A robot's forearm has a servo cradle at each end and a round tube between them. I need the piece that joins tube to cradle, one at each end.

Each cradle has a flat underside with four M3 holes on a 14 mm circle. The tube ends in a 20 mm flange with four M3 threads on a 14 mm circle, square to that underside. On both circles, two of the four holes lie in the plane of the tube and the cradle's normal. The tube's axis lies 16 mm above the underside. Measured along the tube from the centre of the cradle's circle, the flange seats at 28.5 mm at the elbow and at 23.5 mm at the wrist. The cradle itself reaches 18.5 mm that way.

The forearm bends the joint, in the plane of the tube and the cradle's normal, with 0.8 N m in work and 2 N m when the elbow stalls. It works in dry, dusty places. 10,000 a year, both ends together.

Both ends need the same right angle and differ only in one distance, so a single L with two sets of foot holes serves both and needs one die. It is 2 mm 5052 aluminium, bent to a 2 mm inside radius and painted.

The foot is 42 x 25 mm and lies under the cradle. Its two hole circles are centred 28.5 and 23.5 mm from the upright's outer face. Neighbouring holes are 5 mm apart, which leaves 1.8 mm of metal between them. The upright's hole circle is centred 18 mm above the foot's underside, which is the required 16 mm plus the sheet. Its top is rounded about that centre, and it has a 7.4 mm hole in the middle.

The foot's weakest sections cut three screw holes, two of one set and one of the other, where 17.3 mm of width remains. The stalled elbow gives at most 2,000 / (17.3 x 4 / 6) = 173 MPa there, below the yield of about 190 MPa; normal work gives 69 MPa.

The part in FreeCAD (millimetres):

```python
"""Angle bracket. The foot runs along x under a cradle; the upright carries the tube's flange.

x = 0 is the upright's outer face; z = 0 is the foot's underside, 2 mm below the cradle's.
"""

import math

import FreeCAD as App
import Part
from FreeCAD import Vector

T = 2  # sheet
BEND_R = 2  # inside every bend
CORNER = T + BEND_R  # outside every bend
M3_CLEAR = 3.2
HORN_PCR = 7
CRADLE_R = 2.5
CLUSTER_D = 7.4
ANGLE_W, ANGLE_L, ANGLE_UP, ANGLE_CLUSTERS = 25, 42, 18, (28.5, 23.5)  # clusters for the elbow and the wrist, from the outer face


def polar(r, degrees):
    a = math.radians(degrees)
    return Vector(r * math.cos(a), r * math.sin(a), 0)


CLUSTER = [polar(HORN_PCR, 90 * k) for k in range(4)]  # the four holes of the cradle's or the flange's circle


def line(a, b):
    return Part.LineSegment(a, b).toShape()


def arc(a, b, c):
    return Part.Arc(a, b, c).toShape()


def angle(along_x, along_z):
    """Section of a bent L with its outside corner at the origin."""
    centre = Vector(CORNER, 0, CORNER)
    diagonal = Vector(-math.sqrt(0.5), 0, -math.sqrt(0.5))
    return Part.Face(Part.Wire([
        line(Vector(CORNER, 0, 0), Vector(along_x, 0, 0)),
        line(Vector(along_x, 0, 0), Vector(along_x, 0, T)),
        line(Vector(along_x, 0, T), Vector(CORNER, 0, T)),
        arc(Vector(CORNER, 0, T), centre + diagonal * BEND_R, Vector(T, 0, CORNER)),
        line(Vector(T, 0, CORNER), Vector(T, 0, along_z)),
        line(Vector(T, 0, along_z), Vector(0, 0, along_z)),
        line(Vector(0, 0, along_z), Vector(0, 0, CORNER)),
        arc(Vector(0, 0, CORNER), centre + diagonal * CORNER, Vector(CORNER, 0, 0)),
    ]))


def tongue(width, length):
    """A tab from the y axis up to z = length, with a round end."""
    r = width / 2
    return Part.Face(Part.Wire([
        line(Vector(0, -r, 0), Vector(0, r, 0)),
        line(Vector(0, r, 0), Vector(0, r, length - r)),
        arc(Vector(0, r, length - r), Vector(0, 0, length), Vector(0, -r, length - r)),
        line(Vector(0, -r, length - r), Vector(0, -r, 0)),
    ]))


def holes(points, direction, diameter=M3_CLEAR):
    return [Part.makeCylinder(diameter / 2, T, p, direction) for p in points]


bracket = angle(ANGLE_L, ANGLE_UP + ANGLE_W / 2).extrude(Vector(0, ANGLE_W, 0))
bracket.translate(Vector(0, -ANGLE_W / 2, 0))
bracket = bracket.common(tongue(ANGLE_W, ANGLE_UP + ANGLE_W / 2).extrude(Vector(ANGLE_L, 0, 0))).removeSplitter()

# upright edges at the foot's free end
corners = [e for e in bracket.Edges
           if abs(e.CenterOfMass.x - ANGLE_L) < 0.01 and abs(e.CenterOfMass.z - T / 2) < 0.01]
bracket = bracket.makeFillet(CRADLE_R, corners)

cutters = holes([Vector(0, 0, ANGLE_UP)], Vector(1, 0, 0), CLUSTER_D)
cutters += holes([Vector(0, p.x, p.y + ANGLE_UP) for p in CLUSTER], Vector(1, 0, 0))
cutters += holes([p + Vector(x, 0, 0) for x in ANGLE_CLUSTERS for p in CLUSTER], Vector(0, 0, 1))
bracket = bracket.cut(cutters)

result = bracket.removeSplitter()
Part.show(result)
```
